Heights count from the post's lower end.

- The post carries the hip joint of a leg cradle at the end of a horizontal bar.
- Bar: 20 mm square steel tube, axis at 22 mm, joined permanently to the post's side.
- Joint: an 8 mm pin at 87.3 mm, square to the bar. The cradle's tongue is 8 mm thick, reaches 11.7 mm from the pin and swings from upright to level. Its shoulders stand 15 mm from the pin.
- Load: up to 1,550 N at the pin, along the bar.
- A glued rubber pad, 20 mm across, stands under the post.
- Visible, handled and disinfected.
- Quantity: 1,500 a year.

The pin stands 55 mm above the bar's top, so 1,550 N bends the post there with 86 N m. A solid 22 mm bar has a section modulus of 1,045 mm³ and sees 82 MPa, which S235 carries, and it welds easily to the bar.

I saw the bar, turn a chamfer on its top and mill a fork 8.3 mm wide, which gives the tongue 0.3 mm of play. Held on both sides, the pin is loaded in double shear. The fork goes 16 mm below the pin and clears the tongue's 11.7 mm.

The post ends at 95 mm. Its top corners are then about 12 mm from the pin and stay inside the tongue's 15 mm shoulders as they swing. The 22 mm foot covers the rubber pad. After welding, the post is chromed.

The part in FreeCAD (millimetres):

```python
"""Hip post."""

import FreeCAD as App
import Part
from FreeCAD import Vector

FOOT_H = 4
HIP_POST_D, HIP_LUG_T, HIP_FORK_DEEP = 22, 8, 16
KNEE_X = 690
KNEE_Z = 203
THIGH_TILT = 10
THIGH_L = 405
HIP_DROP = 42
FORK_OVER = 8
FORK_PLAY = 0.3
PIN_D = 8
HIP_FORK_W = HIP_LUG_T + FORK_PLAY
ACROSS, UP = Vector(0, 1, 0), Vector(0, 0, 1)

THIGH = App.Placement(Vector(KNEE_X, 0, KNEE_Z), App.Rotation(ACROSS, THIGH_TILT))
HIP = THIGH.multVec(Vector(THIGH_L, 0, -HIP_DROP))


def turned(profile):
    """A piece revolved about z from (radius, z) corners."""
    corners = [Vector(r, 0, z) for r, z in profile]
    face = Part.Face(Part.makePolygon(corners + corners[:1]))
    return face.revolve(Vector(0, 0, 0), UP, 360)


HIP_POST_L = round(HIP.z + FORK_OVER - FOOT_H)
HIP_POST = [(0, HIP_POST_L), (HIP_POST_D / 2 - 1, HIP_POST_L), (HIP_POST_D / 2, HIP_POST_L - 1), (HIP_POST_D / 2, 0), (0, 0)]

post = turned(HIP_POST)
fork = Part.makeBox(30, HIP_FORK_W, 30, Vector(-15, -HIP_FORK_W / 2, HIP.z - FOOT_H - HIP_FORK_DEEP))
post = post.cut(fork)
pin = Part.makeCylinder(PIN_D / 2, 2 * HIP_POST_D, Vector(0, -HIP_POST_D, HIP.z - FOOT_H), ACROSS)
post = post.cut(pin)

result = post
Part.show(result)
```
